The gripper of a rescue robot needs a base under its two fingers. Datum: the head's tilt axis; x forward, y up, z right, mm.

- Head frame: two legs, 57.2 apart inside, 2 thick, with 3.3 mm rivet holes at (46, −4) and (62, −4). They end at y −14.
- Gripper servo: output axis at x 108, z −14, pointing up. Its ears rest at y −16.5. The case, 40.4 × 20, runs back from 10.1 ahead of the output and hangs below. Four M4 screws, 49.5 × 10 apart.
- Posts for the second finger and the cover: M3 at x 108 and 85, z 14, standing at y −16.5.
- A thermometer hangs below: M3 at x 73 and 96.5, z 17.

The jaws hold 0.3 kg, 78 mm ahead of the finger axes; servo and fingers add about as much. Build two a year.

Everything stands on or hangs from one level, and the frame's legs are at the sides. So this is a floor with two upturned flanges, laser cut and bent from 2 mm 5052-H32.

The floor's top lies at y −16.5. The flanges rise to y 3.5 inside the legs, 57.2 mm over their outsides, and take two rivets each. Payload and gripper pull on them with about 0.55 N m: 0.55 / 0.016 / 2 = 17 N a rivet, which is little.

The flanges stop at x 68. The floor runs on to x 130, 60 mm wide, under servo and posts. Just ahead of the flanges it is notched to 49.2 mm, so that the bends end in free edges and do not tear. A 41 × 20.6 mm window lets the servo drop in from above and rest on its ears. The edges are tumbled, since hands reach in here.

The model, in build123d:

```python
"""Palm."""

import math
from build123d import *

CLEAR = {3: 3.4, 4: 4.5, 5: 5.5, 6: 6.6, 8: 9, 12: 12.5}
RIVET_HOLE = 3.3
TUBE_W = 50
TUBE_WALL = 2
SERVO = (40.4, 20)
SERVO_NOSE = 10.1
HORN_TOP = 16.6
SERVO_MID = SERVO_NOSE - SERVO[0] / 2
EAR_PLACES, EAR_HOLES = [(SERVO_MID + x, 0) for x in (-24.75, 24.75)], [(0, y) for y in (-5, 5)]
SERVO_HOLES = [(x, y) for x, _ in EAR_PLACES for _, y in EAR_HOLES]
WRIST_T = 5
SERVO_POST = 30
WRIST_IN = TUBE_W / 2 - TUBE_WALL - WRIST_T
SHEET_T = BEND_R = 2
HEAD_IN = SERVO_POST + HORN_TOP - WRIST_IN  # half the width inside the head frame
PALM_TOP, PALM_BACK, PALM_FRONT, PALM_FLANGE_END, PALM_FLANGE = -16.5, 40, 130, 68, 22
PALM_RIVETS = [(x, -4) for x in (46, 62)]
FINGER_X = 108
FINGER_MODULE = 2
FINGER_TEETH = 14
FINGER_Z = FINGER_MODULE * FINGER_TEETH / 2
POSTS = [(FINGER_X, FINGER_Z), (FINGER_X - 23, FINGER_Z)]
PALM_COVER = (79, 130, 60)  # from, to, width
PROBE_X, PROBE_Z, PROBE_SCREWS = 94, 17, (-21, 2.5)
ON_FLOOR = (Align.CENTER, Align.CENTER, Align.MIN)
X, Y, Z = Vector(1, 0, 0), Vector(0, 1, 0), Vector(0, 0, 1)


def facing(point, way):
    """A place at a point with its z along a direction."""
    return Location(Plane(point, z_dir=way))


def bore(places, diameter, depth):
    """Flat-ended holes, from each place down its z."""
    with Locations(*places):
        Cylinder(diameter / 2, depth, align=(Align.CENTER, Align.CENTER, Align.MAX), mode=Mode.SUBTRACT)


def bent_strip(plane, corners, thickness):
    """The section of a bent sheet: corners along the middle of its thickness."""
    with BuildSketch(plane) as strip:
        with BuildLine():
            FilletPolyline(*corners, radius=BEND_R + thickness / 2)
        trace(line_width=thickness)
    return strip.sketch


def channel_section(back, half, web, tips):
    """A U of sheet across x = back: half its inside width, the outside of its web and the ends of its legs in y."""
    side, middle = half + SHEET_T / 2, web + math.copysign(SHEET_T / 2, tips - web)
    return bent_strip(Plane((back, 0, 0), x_dir=-Z, z_dir=X), [(-side, tips), (-side, middle), (side, middle), (side, tips)], SHEET_T)


def servo_seat(place):
    """Window and screw holes for a servo, through the sheet below the place."""
    with Locations(place * Pos(SERVO_MID, 0, -SHEET_T)):
        Box(SERVO[0] + 0.6, SERVO[1] + 0.6, SHEET_T, align=ON_FLOOR, mode=Mode.SUBTRACT)
    bore([place * Pos(x, y) for x, y in SERVO_HOLES], CLEAR[4], SHEET_T)


FLAT = Rot(-90, 0, 0)  # turns a place's own z up, along the datum's y
GRIP_SEAT = Pos(FINGER_X, PALM_TOP, -FINGER_Z) * FLAT

floor = PALM_TOP - SHEET_T
with BuildPart() as palm:
    extrude(channel_section(PALM_BACK, HEAD_IN - SHEET_T, floor, floor + PALM_FLANGE), PALM_FLANGE_END - PALM_BACK, dir=X)
    with Locations((PALM_FLANGE_END, floor, 0)):  # the floor runs on under the fingers
        Box(PALM_FRONT - PALM_FLANGE_END, SHEET_T, 2 * (HEAD_IN - SHEET_T - BEND_R), align=(Align.MIN, Align.MIN, Align.CENTER))
    with Locations((PALM_FLANGE_END + 2 * SHEET_T, floor, 0)):
        Box(PALM_FRONT - PALM_FLANGE_END - 2 * SHEET_T, SHEET_T, PALM_COVER[2], align=(Align.MIN, Align.MIN, Align.CENTER))
    servo_seat(GRIP_SEAT)
    bore([facing((x, PALM_TOP, z), Y) for x, z in POSTS + [(PROBE_X + x, PROBE_Z) for x in PROBE_SCREWS]], CLEAR[3], SHEET_T)
    with Locations(*PALM_RIVETS):
        Hole(RIVET_HOLE / 2, TUBE_W)

result = palm.part
```
